Under the seat of a gym machine, an 8 mm steel plate has to be joined to the top of the seat post. The post is a polished stainless box tube, 50 × 70 mm outside with 4 mm corner radii, and its end touches the plate. This part forms the joint round the post and is welded to both. At the lowest setting the post's guide comes within 40 mm of the plate, and fingers need 25 mm of free height there. The sitter's 1,500 N may act 100 mm off the post's axis. Production is 300 a year.

A short collar of box tube joins the two and holds the post in place for welding. The free height is 40 less 25 for fingers, so the collar is 15 high.

The section is 75 × 55 × 2 in S235. Its inside of 71 × 51 slips over the 70 × 50 post with 1 of play each way. The collar can be set with one wall against the post, and the welds bridge the small gap on the other sides.

An off-centre sitter gives 1,500 × 100 = 150 N·m. In the weaker direction the collar's section modulus is about 9,000 mm³, so it sees about 17 MPa.

It is sawn square at both ends, so that it sits flat on the plate. The post is welded in by TIG with a filler that suits stainless on mild steel, and is masked while the rest is powder coated.

The model, in FreeCAD:

```python
"""Seat socket."""

import FreeCAD as App
import Part
from FreeCAD import Vector

SOCKET_BOX = (55, 75, 2, 4)
SOCKET_HEIGHT = 15

w, h, wall, r = SOCKET_BOX


def rounded_block(width, height, radius):
    block = Part.makeBox(
        SOCKET_HEIGHT, width, height, Vector(0, -width / 2, -height / 2)
    )
    # The four edges along X
    corners = [
        e for e in block.Edges
        if abs(e.tangentAt(e.FirstParameter).x) > 0.99
    ]
    return block.makeFillet(radius, corners)


bore = rounded_block(w - 2 * wall, h - 2 * wall, r - wall)

result = rounded_block(w, h, r).cut(bore)
Part.show(result)
```
